A hydraulic piston must be held on a one-piece rod of 35 mm. On each side of the piston the rod has a groove with a 31 mm root, 3.4 mm wide. Design the loose pieces that lie in these grooves and pass the piston's thrust to the rod. They go in from the side, two to a groove. A recess of 39 mm diameter, at least 3 mm deep, then closes over them and keeps them in.

The piston's bore is 35 mm, and its flat face bears on the part that stands out of the groove. Thrust is 14 kN at 140 bar, in either direction, and 21 kN in the proof test at 210 bar. The pieces work in clean hydraulic oil. With two rods to a machine and 400 machines, we use 3,200 a year.

Each piece is half of a flat ring, 3 mm thick, laser-cut from cold-rolled C45 strip and tumbled to take off the burr. The rolled faces are the ones that bear, and they are already flat and even in thickness, so nothing needs machining.

The cut edges carry no load and have play. The inside is 31.2 mm over a 31 mm root, the outside 38.8 mm in a 39 mm recess. Each half stops 0.5 mm short of the centre line, so the two never meet before they are seated.

The tightest face is the groove's flank, with about 190 mm² of contact: 14,000/190 = 74 N/mm², and 111 in the proof test. Shear where the ring leaves the rod is lower, 14,000/324 = 43 N/mm².

A 3 mm thickness leaves 0.4 mm in the groove, which takes up the tolerances of strip, grooves and piston.

The model, in FreeCAD:

```python
"""Half collar. Of cold-rolled strip to EN 10140, whose rolled faces bear; its cut edges have play"""

import FreeCAD as App
import Part
from FreeCAD import Vector

SPLIT_ROOT, SPLIT_D, SPLIT_T, SPLIT_PLAY, SPLIT_GAP = 31, 39, 3, 0.1, 1  # a split collar in a groove on each side of the piston takes its thrust


def ring(bore, outside, length, start=0):
    base = Vector(0, 0, start)
    return Part.makeCylinder(outside / 2, length, base).cut(Part.makeCylinder(bore / 2, length, base))


half = ring(SPLIT_ROOT + 2 * SPLIT_PLAY, SPLIT_D - 2 * SPLIT_PLAY, SPLIT_T, -SPLIT_T / 2)
half = half.common(Part.makeBox(2 * SPLIT_D, SPLIT_D, 2 * SPLIT_T, Vector(-SPLIT_D, SPLIT_GAP / 2, -SPLIT_T)))

result = half
Part.show(result)
```
